- Rear end of a 5.5 kW servo motor: it holds the rear bearing and the brake, and passes the leads out.
- Datum: the frame's rear edge; plus is rearward.
- Frame: 180 mm square with recessed corners, 166 mm bore. Four M8 tie bolts pass on a 180 mm circle, 27° off the axes.
- Bearing: 30 × 62 × 16 mm, from −10 to 6. It must slide under a 61.5 mm disc spring behind it.
- End windings reach −6 and leave 130 mm free inside; the rotor ends at −16.
- Brake: 136 mm across, from 12 to 50, holding 72 N m; three M4 screws and a 4 mm dowel on a 124 mm circle.
- Encoder cap, at 55: 144 mm pilot, four M4 on a 157 mm circle.
- Power plug on one side, at 30. Guard posts, M5, on two sides, at 25.
- 360 a year.

The outside has to match the frame, so the shield is sawn from a 6061-T6 extrusion of that profile. Corner channels and 9 mm tie-bolt holes come with it. Only the round seats are turned, from both sides.

The bearing's seat is 62.02 mm, so the outer ring can slide under its spring. Its 78 mm boss reaches 12 mm into the motor under the end windings, which saves length.

A 3 mm recess centres the brake. Its dowel can carry the whole torque: 72 / 0.062 = 1,160 N, or 92 MPa of shear in a 4 mm pin.

The brake nearly fills its 144 mm room, so the motor leads can't pass beside it. A 13 mm hole runs along the wall instead, 75.5 mm from the axis, and meets a 21 mm hole behind the plug. Beside the brake it cuts 3 mm into the room, so there it is an open groove. The brake's rim, 1 mm away, keeps the leads in it, and its edges must be deburred so that they don't chafe. Threads for cap, plug and guard posts are drilled in a jig.

The model, in CadQuery:

```python
"""Main rear shield. The origin is the motor's front mounting face, 160 ahead of the frame's rear edge, and z points forward."""

from math import cos, radians, sin
import cadquery as cq

PITCH = {4: 0.7, 5: 0.8}
POINT = 0.3  # a 118 degree drill's point, in diameters
LEAD_IN = 0.5
SLIP = 0.04


def circle(d, angles, z):
    return [(d / 2 * cos(radians(a)), d / 2 * sin(radians(a)), z) for a in angles]


def evenly(count, first=0):
    return [first + 360 * k / count for k in range(count)]


def holes(points, out, d, depth, pitch=0, reamed=False):
    """Blind holes that enter at points; out points away from the metal."""
    drill = d - pitch - 0.2 * reamed
    drilled = depth + 3 * pitch  # how deep the drill's full diameter goes
    section = [(0, 0), (d / 2, 0), (d / 2, -depth)]
    if pitch:
        section += [(drill / 2, -depth), (drill / 2, -drilled)]
    section.append((0, -drilled - POINT * drill))
    cutter = cq.Workplane("XZ").polyline(section).close().revolve(360, (0, 0), (0, 1)).val()
    return cq.Workplane("XY").newObject([cutter.moved(cq.Plane(p, normal=out).location) for p in points])


def tapped(points, out, size, depth):
    return holes(points, out, size, depth, PITCH[size])


side, notch, screw = 180, 58, 12
frame_end, shield_end = 160, 215
stator = 166
boss = 8  # the rear bearing's boss reaches so far in under the end windings
rear_bore, rear_d, rear_width = 30, 62, 16  # bearing 6206
tie, tie_circle = 8, 180
brake, room, cap = 136, 144, 148
lead, lead_circle = 13, 151  # hole for the four cores to the stator
plug_at = -190

SPIGOT = 4
PLUG_SCREWS = (16, 15)
SPRING_GAP, FLOAT = 1.1, 0.02  # the rear bearing slides in its seat, and a disc spring presses it with about 150 N
TIE_PLAY = 1  # of a tie bolt in its extruded hole
BRAKE_RECESS = 3
BRAKE_PIN = 4
SHROUD_POST = (35, -185)  # across and along a main motor

length = shield_end - frame_end
spigot_end = SPIGOT - frame_end
nose = spigot_end + boss
rear_at = boss - frame_end + 2 - rear_width
brake_at = rear_at - 6

# The square frame, with a channel down each corner for the mounting screws
base = cq.Workplane("XY", origin=(0, 0, -shield_end))
shield = (
    base.rect(side, 2 * notch).extrude(length).edges("|Z").fillet(3)
    .union(base.rect(2 * notch, side).extrude(length).edges("|Z").fillet(3))
)
shield = (
    shield.edges("|Z")
    .edges(cq.selectors.BoxSelector((-notch - 1, -notch - 1, -shield_end), (notch + 1, notch + 1, -frame_end)))
    .fillet(screw)
)
shield = shield.cut(
    base.polarArray(tie_circle / 2, 27, 360, 4).circle((tie + TIE_PLAY) / 2).extrude(length)
)

# Spigot and bearing boss
shield = shield.union(
    cq.Workplane("XY", origin=(0, 0, -frame_end))
    .circle((stator - SLIP) / 2).extrude(SPIGOT)
    .faces(">Z").edges().chamfer(LEAD_IN)
).union(
    cq.Workplane("XY", origin=(0, 0, spigot_end))
    .circle((rear_d + 16) / 2).extrude(boss)
    .faces(">Z").edges().chamfer(LEAD_IN)
)

# Brake room, brake recess, shaft hole and bearing seat, with their edges chamfered
room_r, brake_r = room / 2, brake / 2
shaft_r, seat_r = (rear_bore + 8) / 2, (rear_d + FLOAT) / 2
recess_at, seat_at = brake_at - BRAKE_RECESS, rear_at - SPRING_GAP
shield = shield.cut(
    cq.Workplane("XZ")
    .polyline([
        (0, -shield_end),
        (room_r + LEAD_IN, -shield_end),
        (room_r, -shield_end + LEAD_IN),
        (room_r, recess_at),
        (brake_r + LEAD_IN, recess_at),
        (brake_r, recess_at + LEAD_IN),
        (brake_r, brake_at),
        (shaft_r + LEAD_IN, brake_at),
        (shaft_r, brake_at + LEAD_IN),
        (shaft_r, seat_at - LEAD_IN),
        (shaft_r + LEAD_IN, seat_at),
        (seat_r, seat_at),
        (seat_r, nose - LEAD_IN),
        (seat_r + LEAD_IN, nose),
        (0, nose),
    ])
    .close()
    .revolve(360, (0, 0), (0, 1))
)

# The brake nearly fills its room, so the lead hole runs on as far as the plug as a groove in the room's wall.
shield = shield.cut(holes([(lead_circle / 2, 0, spigot_end)], (0, 0, 1), lead, spigot_end - plug_at))

# Brake threads and dowel hole
shield = shield.cut(tapped(circle(brake - 12, evenly(3, 60), brake_at), (0, 0, -1), 4, 10))
shield = shield.cut(holes(circle(brake - 12, [120], brake_at), (0, 0, -1), BRAKE_PIN, 6, reamed=True))

# Cap threads
shield = shield.cut(tapped(circle(cap + 9, evenly(4, 45), -shield_end), (0, 0, -1), 4, 9))

# Plug hole and threads
shield = shield.cut(
    cq.Workplane("YZ", origin=(side / 2, 0, plug_at))
    .circle((lead + 8) / 2).extrude(-((side - room) / 2 + 1))
)
plug_spots = [(side / 2, s * PLUG_SCREWS[0], plug_at + s * PLUG_SCREWS[1]) for s in (-1, 1)]
shield = shield.cut(tapped(plug_spots, (1, 0, 0), 4, 9.5))

# Shroud post threads
across, along = SHROUD_POST
for s in (1, -1):
    shield = shield.cut(tapped([(s * across, s * side / 2, along)], (0, s, 0), 5, 8))

result = shield
```
